- Closes the bottom of a switch cabinet and fixes it onto a pump housing.
- Datum: middle of the housing's front edge, y to the rear. The cabinet is 750 mm wide and reaches from y = 136 to 440 mm.
- The housing's top has four M6 threads at x = ±280, y = 190 and 290 mm.
- It also has a cable opening of 300 x 70 mm with 15 mm corners, centred at x = 0, y = 350. A snap-in frame drops through this part and the housing's top, and catches under the latter; its rim overlaps the opening by 8 mm.
- The cabinet weighs about 70 kg with its gear, and rests flat on the housing.
- Dry, indoors. Six a year.

Resting flat on the housing, this piece hardly bends. It has to hold the cabinet's walls square and spread the pull of four screws. Steel sheet of 2.28 mm does that, laser-cut flat to 750 x 304 mm, with the cabinet's walls welded to it.

The cable opening is 303 x 73 mm, 1.5 mm larger than the housing's all round. The snap-in frame is then located by the lower sheet alone, where it catches, and a small error between the two sheets can't stop it going in. Its 8 mm rim still covers the larger hole.

Four 6.6 mm holes give the M6 screws 0.3 mm each way for lining up. The sheet is painted with the cabinet.

The part in FreeCAD (millimetres):

```python
"""Cabinet floor. The origin is the middle of its underside, 288 behind the housing's front edge."""

import FreeCAD as App
import Part
from FreeCAD import Vector

GAUGE = 2.28
CLEAR = {3: 3.4, 4: 4.5, 5: 5.5, 6: 6.6, 8: 9, 10: 11, 12: 14}  # clearance holes
BASE_DEPTH = 440
CABLE_WAY = (300, 70)
CABINET_WIDTH = 750
DOOR_Y = 115
DOOR_DEPTH = 20
CABINET_FRONT = DOOR_Y + DOOR_DEPTH + 1
CABINET_Y = (CABINET_FRONT + BASE_DEPTH) / 2
CABINET_DEPTH = BASE_DEPTH - CABINET_FRONT
CABINET_BOLTS = [(x, y) for x in (-280, 280) for y in (190, 290)]
CABLE_WAY_Y = 350


def blank(width, height, thickness, radius):
    """A flat rectangle on z = 0."""
    box = Part.makeBox(width, height, thickness, Vector(-width / 2, -height / 2, 0))
    corners = [e for e in box.Edges if abs(e.CenterOfMass.z - thickness / 2) < 1e-6]
    return box.makeFillet(radius, corners)


floor = blank(CABINET_WIDTH, CABINET_DEPTH, GAUGE, 2)
cable_way = blank(CABLE_WAY[0] + 3, CABLE_WAY[1] + 3, GAUGE, 16)
floor = floor.cut(cable_way.translated(Vector(0, CABLE_WAY_Y - CABINET_Y, 0)))
for x, y in CABINET_BOLTS:
    floor = floor.cut(Part.makeCylinder(CLEAR[6] / 2, GAUGE, Vector(x, y - CABINET_Y, 0)))

result = floor
Part.show(result)
```
